A pump rotor has eight loose rollers between two end pieces; design the end piece, used at both ends.

Measure from its inner face, outwards. The rollers' bodies end 0.2 mm before it. Their steel journals, 2.96 mm in diameter, reach 6 mm past it and turn in it, evenly spaced on a radius of 9.98 mm. The shaft is 8.005 mm, with a flat 3.5 mm out for an M3 set screw. A ball bearing starts at 9 mm: its inner ring, 10.6 mm across, must be kept at that distance, and its outer ring, from 10.7 mm, must not be touched. Below the rotor lies a hinged bed, shut while the pump runs; it curves round the rotor's axis at 14.5 mm radius, 30° to each side.

Each roller is pressed inwards with up to 51 N, shared by both ends. The pump takes 0.6 Nm at about 110 rpm. Grease is allowed. With 300 pumps a year, we need 600.

Sixteen tiny ball bearings would add cost and parts for little gain at 110 rpm, so the flange itself is the bearing. Phosphor bronze runs well on greased stainless steel. Half of 51 N on 3 x 6 mm is only 1.4 MPa.

The disc is 27 mm across and 7 mm thick. It clears the bed by 1 mm, leaves 2 mm of metal outside the journal holes and covers the journals' full 6 mm. The eight 3.0 mm holes are reamed in a jig, because their radius sets how far the tubes are squeezed.

A hub of 10.4 mm reaches out to 9 mm. It meets the bearing's inner ring only, and so spaces the rotor without a separate ring.

The set screw enters from the rim, midway between two journal holes, where 0.8 mm of wall remains on each side. Outline and bore are turned and reamed together, so they run true.

CAD program (OpenSCAD, mm):

```openscad
// Rotor flange.

$fn = 96;

tube_d = 3;
tube_bore = 1.1;
track_r = 14.5;
rollers = 8;
roller_d = 6;
journal_d = 3;
rotor_half = 37;
flange_t = 7;
flange_d = 27;
shaft_d = 8;
roller_circle = track_r - 0.8 * (tube_d - tube_bore) - roller_d / 2;  // rollers close the tube to 0.8 of two walls
bearing_x = 46;
eps = 0.01;

module rod(d, z) {
    translate([0, 0, z[0]])
        cylinder(d = d, h = z[1] - z[0]);
}

module roller_places() {
    for (i = [0 : rollers - 1])
        rotate([0, 0, (i + 0.5) * 360 / rollers])
            translate([roller_circle, 0, 0])
                children();
}

module flange() {
    difference() {
        union() {
            rod(flange_d, [0, flange_t]);
            rod(10.4, [0, bearing_x - rotor_half]);
        }
        rod(shaft_d + 0.02, [-eps, bearing_x - rotor_half + eps]);
        roller_places()
            rod(journal_d, [-eps, flange_t + eps]);
        translate([0, 0, flange_t / 2])
            rotate([0, 90, 0])
                rod(3, [0, flange_d / 2 + eps]);
    }
}

flange();
```
